Wheel hub for a 5 t carrier: it joins a press-on tyre to a hub reducer. Two a vehicle, 60 a year. Datum: the tyre's inner side face, measuring outward along the axle.

The tyre has a steel band for a 285.8 seat (+0 to +0.13) and is 127 wide. It goes on 0.43 tight. Expect that grip to close a bore of about 200 in the hub by 0.11 to 0.15.

The reducer's turning flange is 250 across and its face lies at 40. From there a pilot of 199.9 stands outward. Ten M10 threads, 20 deep, lie on a 226 circle.

Each wheel carries 16.5 kN and up to 1,200 N m. Tyres are changed on the bench, so the hub has to slide off its pilot by hand. Dust and grease are about.

The hub is a rim with one web. The rim is 127 long, so the band is supported over its whole width, and 14.9 thick: its 256 bore clears the reducer's 250 flange by 3 mm.

The web runs from 40 to 65. Its inner face bears on the flange, and the tyre's middle, at 63.5, falls within it, so the wheel load hardly bends the rim. At 25 thick it leaves 15 mm of an M10 x 40 in the thread.

The bore is the trap. Cut to fit the pilot exactly, it would shrink and seize when the tyre goes on. I bore it 200.15 H8, which ends with 0.10 to 0.21 mm of play.

Ten 11 mm holes take the screws; 1,200 N m at 113 mm radius is 10.6 kN, held by friction. S355 heavy tube saves most of the boring. Tyre seat, web face and bore are turned in one holding, so the wheel runs true.

The part in CadQuery (millimetres):

```python
"""Drive hub."""

import cadquery as cq

CLEAR = {3: 3.4, 4: 4.5, 5: 5.5, 6: 6.6, 8: 9, 10: 11, 12: 13.5, 16: 17.5, 20: 21, 24: 25}
LEAD_IN = 1
TYRE_W = 127
HUB_D = 285.8
HUB_RECESS, HUB_WEB, HUB_PILOT, HUB_CIRCLE, HUB_SCREWS = 256, (40, 65), 200, 226, 10
HUB_BORE = HUB_PILOT + 0.15  # bored wider than the pilot: the tyre's band closes it again

hub = (
    cq.Workplane("XY")
    .circle(HUB_D / 2)
    .circle(HUB_BORE / 2)
    .extrude(TYRE_W)
    .faces("<Z")
    .workplane()
    .circle(HUB_RECESS / 2)
    .cutBlind(-HUB_WEB[0])
    .faces(">Z")
    .workplane()
    .circle(HUB_RECESS / 2)
    .cutBlind(HUB_WEB[1] - TYRE_W)
)
hub = hub.faces("<Z or >Z").edges().chamfer(LEAD_IN)
hub = hub.edges(cq.selectors.RadiusNthSelector(0)).chamfer(LEAD_IN)

# A bolt circle whose first hole lies half a pitch from the x axis.
hub = (
    hub.faces(">Z")
    .workplane()
    .polarArray(HUB_CIRCLE / 2, 180 / HUB_SCREWS, 360, HUB_SCREWS)
    .hole(CLEAR[10])
)

result = hub
```
